Design the shaft of a servo motor that runs at 6,000 rpm with 1.5 N m at peak. Distances are behind the mounting face.

- Output: 6.35 mm across, out to -20.6. It takes 111 N sideways at -15 and 90 N inward.
- Bearings: 10 mm bore from 6 to 14, and 8 mm from 113.5 to 120.5. The shaft stops both from moving toward the middle. A 0.8 mm retaining ring sits behind the rear one.
- Rotor core: 12.5 mm bore, 30 to 90, fitted from the front, true and unable to slip.
- Balance rings: 12 mm bores, pressed on at 27 to 30 from the front and 93 to 96 from the rear.
- Encoder hub: 6 mm bore, 127 to 136, with a set screw at 130.5 whose tip stops 2.5 mm from the axis.

Splashes can reach the output end. 3,000 a year.

The output end is exposed, so I chose 420 stainless, bought tempered to 600 MPa yield. Bending at the step behind the output is 32 × 111 × 19 / (π × 6.35³) = 84 MPa, and a 0.8 mm fillet eases the corner.

The diameters rise from both ends to a 15 mm collar at 90 to 93, so every part slides on from its own side. The core first runs on a ground guide of 12.49 mm, which keeps it true. Only its last 12 mm is pressed over a straight knurl of 12.535 mm, which carries the torque. The balance rings press onto 12.035 mm.

Shoulders at 14 and 113.5 stop the bearings, and a groove at 120.5 takes the retaining ring. The hub's seat is 5.98 mm, with a flat for the set screw so that burrs cannot jam the hub.

The shaft is turned, then the running seats are ground between centres in both ends.

The model, in OpenSCAD:

```openscad
// Shaft.

$fn = 96;
eps = 0.01;

EDGE = 0.3;
LEAD_IN = 0.5;
FLANGE_T = 7;
HOUSING_L = 112;
PLATE_Y = FLANGE_T + HOUSING_L;
PLATE_T = 5.5;
PLATE_WEB = 4;
STACK_Y = 30;
SHEETS = 120;
SHEET_T = 0.5;
STACK_L = SHEETS * SHEET_T;
SHAFT_D = 6.35;
SHAFT_OUT = 20.6;
SHAFT_STEP_Y = 4;
SHAFT_FILLET = 0.8;
CENTRE_HOLE = 2.5;
FRONT_BEARING = [10, 26, 8];  // 6000
REAR_BEARING = [8, 22, 7];  // 608
FRONT_BEARING_Y = 6;
REAR_BEARING_Y = PLATE_Y + PLATE_T - PLATE_WEB - REAR_BEARING[2];
JOURNAL_FIT = 0.004;
PRESS_FIT = 0.035;
SHAFT_BODY_D = 11.8;
CORE_BORE = 12.5;
SHOULDER_D = 15;
SHOULDER_L = 3;
// the core slides on a ground guide and is pressed home over a straight knurl
GUIDE_PLAY = 0.01;
KNURL_L = 12;
BALANCE_BORE = 12;
BALANCE_T = 3;
SHAFT_GROOVE_D = 7.6;
SHAFT_GROOVE_W = 0.9;
SHAFT_CLIP_Y = REAR_BEARING_Y + REAR_BEARING[2];
HUB_Y = 127;
HUB_L = 9;
HUB_BORE = 6;
HUB_PLAY = 0.02;
SET_SCREW_Y = 130.5;
FLAT_H = 2.5;
FLAT_L = 5;

FRONT_BOSS_END = FRONT_BEARING_Y + FRONT_BEARING[2];
FRONT_JOURNAL_D = FRONT_BEARING[0] + JOURNAL_FIT;
REAR_JOURNAL_D = REAR_BEARING[0] + JOURNAL_FIT;
GUIDE_D = CORE_BORE - GUIDE_PLAY;
CORE_SEAT_D = CORE_BORE + PRESS_FIT;
BALANCE_SEAT_D = BALANCE_BORE + PRESS_FIT;
STUB_D = HUB_BORE - HUB_PLAY;
SHOULDER_Y = STACK_Y + STACK_L;
SHAFT_END_Y = HUB_Y + HUB_L;
KNURL_Y = SHOULDER_Y - KNURL_L;
FRONT_BALANCE_Y = STACK_Y - BALANCE_T;
REAR_BALANCE_Y = SHOULDER_Y + SHOULDER_L;


// From the output end to the encoder stub, as (radius, z).
module shaft_profile() {
    end = SHAFT_D / 2;
    front = FRONT_JOURNAL_D / 2;
    guide = GUIDE_D / 2;
    rear = REAR_JOURNAL_D / 2;
    stub = STUB_D / 2;
    body = SHAFT_BODY_D / 2;
    ring = BALANCE_SEAT_D / 2;
    seat = CORE_SEAT_D / 2;
    shoulder = SHOULDER_D / 2;
    ring_end = REAR_BALANCE_Y + BALANCE_T;

    polygon([
        [0, -SHAFT_OUT],
        [end - LEAD_IN, -SHAFT_OUT],
        [end, -SHAFT_OUT + LEAD_IN],
        for (a = [180:-7.5:90])
            [end + SHAFT_FILLET * (1 + cos(a)), SHAFT_STEP_Y - SHAFT_FILLET * (1 - sin(a))],
        [front - LEAD_IN, SHAFT_STEP_Y],
        [front, SHAFT_STEP_Y + LEAD_IN],
        [front, FRONT_BOSS_END],
        [body, FRONT_BOSS_END],
        [body, FRONT_BALANCE_Y - LEAD_IN],
        [ring, FRONT_BALANCE_Y],
        [ring, STACK_Y + LEAD_IN],
        [guide, STACK_Y + 3 * LEAD_IN],
        [guide, KNURL_Y - LEAD_IN],
        [seat, KNURL_Y],
        [seat, SHOULDER_Y],
        [shoulder, SHOULDER_Y],
        [shoulder, REAR_BALANCE_Y - EDGE],
        [shoulder - EDGE, REAR_BALANCE_Y],
        [ring, REAR_BALANCE_Y],
        [ring, ring_end],
        [body, ring_end + LEAD_IN],
        [body, REAR_BEARING_Y],
        [rear, REAR_BEARING_Y],
        [rear, HUB_Y - EDGE],
        [rear - EDGE, HUB_Y],
        [stub, HUB_Y],
        [stub, SHAFT_END_Y - LEAD_IN],
        [stub - LEAD_IN, SHAFT_END_Y],
        [0, SHAFT_END_Y]
    ]);
}

module band(inner_r, outer_r, start, length) {
    rotate_extrude()
        translate([inner_r, start])
            square([outer_r - inner_r, length]);
}

// Opens at z = 0 and narrows upwards.
module centre_hole() {
    r = CENTRE_HOLE / 2;
    rotate_extrude()
        polygon([[0, -eps], [r, -eps], [r, 0], [0, r * tan(60)]]);
}

difference() {
    rotate_extrude() shaft_profile();

    band(SHAFT_GROOVE_D / 2, SHAFT_BODY_D / 2, SHAFT_CLIP_Y, SHAFT_GROOVE_W);

    translate([0, 0, -SHAFT_OUT]) centre_hole();
    translate([0, 0, SHAFT_END_Y]) mirror([0, 0, 1]) centre_hole();

    translate([-HUB_BORE / 2, FLAT_H, SET_SCREW_Y - FLAT_L / 2])
        cube([HUB_BORE, HUB_BORE, FLAT_L]);
}
```
